Operators stand over a low vehicle and look down at its controls, which sit in a door opening 446 mm wide and 220 high. Design the face that carries them and closes the opening's top; separate cheeks close its sides. It holds a touchscreen with a front of 204 x 150 x 6 mm and a cut-out of 192 x 138, a selector 29 mm across that stands 22 high, and three 25 mm push buttons that stand 4 high. Selector and buttons need 22.3 mm holes and 26 mm nuts behind. Nothing may stand out past the door's face, and the panel may reach 100 mm back. It is welded to the door, and 20 are needed a year.

Leaning the face back solves both needs: it turns the screen up towards a standing reader and sinks the controls. At 15 degrees its top lies 220 x tan 15° = 59 mm behind the door.

The selector is the tallest device, so it goes high up, 146 mm along the slope. At the lower end of its grip the face is 34 mm deep and the knob takes 21, which leaves 13 mm. The screen's lower edge is 9 mm deep and its front takes 6.

Face and roof are one piece of 2 mm S235, laser cut and bent once. The fold stiffens the top edge and leaves no seam there for rain. The screen sits on the left and the four round holes on the right, 65 mm apart across and 66 up the slope, so the nuts can be reached with a spanner.

The part in CadQuery (millimetres):

```python
"""Recess panel. The sloping face that carries screen and buttons, with the recess's roof folded from it."""

import math
import cadquery as cq

RECESS_W = 446
RECESS_H = 220
RECESS_TILT = 15
RECESS_T = 2
RECESS_DEPTH = RECESS_H * math.tan(math.radians(RECESS_TILT))
RECESS_SLOPE = RECESS_H / math.cos(math.radians(RECESS_TILT))
SCREEN_CUT = (192, 138)
SCREEN_AT = (-78, 111)
KNOB_AT, BUTTONS_AT, PANEL_HOLE = (88, 146), [(153, 146), (88, 80), (153, 80)], 22.3  # IEC 60947-5-1 mounting hole


def polar(r, angle, about=(0, 0)):
    return (about[0] + r * math.cos(math.radians(angle)), about[1] + r * math.sin(math.radians(angle)))


setback = RECESS_T / math.tan(math.radians(90 - RECESS_TILT) / 2)
knee = (RECESS_SLOPE + setback, 0)
inner_knee = (RECESS_SLOPE, RECESS_T)
roof = RECESS_DEPTH + setback

panel = (
    cq.Workplane("YZ", origin=(-RECESS_W / 2, 0, 0))
    .polyline([
        (0, 0),
        knee,
        polar(roof, 90 + RECESS_TILT, knee),
        polar(RECESS_DEPTH, 90 + RECESS_TILT, inner_knee),
        inner_knee,
        (0, RECESS_T),
    ])
    .close()
    .extrude(RECESS_W)
)
panel = panel.edges(cq.selectors.NearestToPointSelector((0, *knee))).fillet(2 * RECESS_T)
panel = panel.edges(cq.selectors.NearestToPointSelector((0, *inner_knee))).fillet(RECESS_T)

screen = (
    cq.Workplane("XY")
    .center(*SCREEN_AT)
    .box(*SCREEN_CUT, RECESS_T, centered=(True, True, False))
    .edges("|Z")
    .fillet(2)
)
holes = cq.Workplane("XY").pushPoints([KNOB_AT, *BUTTONS_AT]).circle(PANEL_HOLE / 2).extrude(RECESS_T)

result = panel.cut(screen).cut(holes)
```
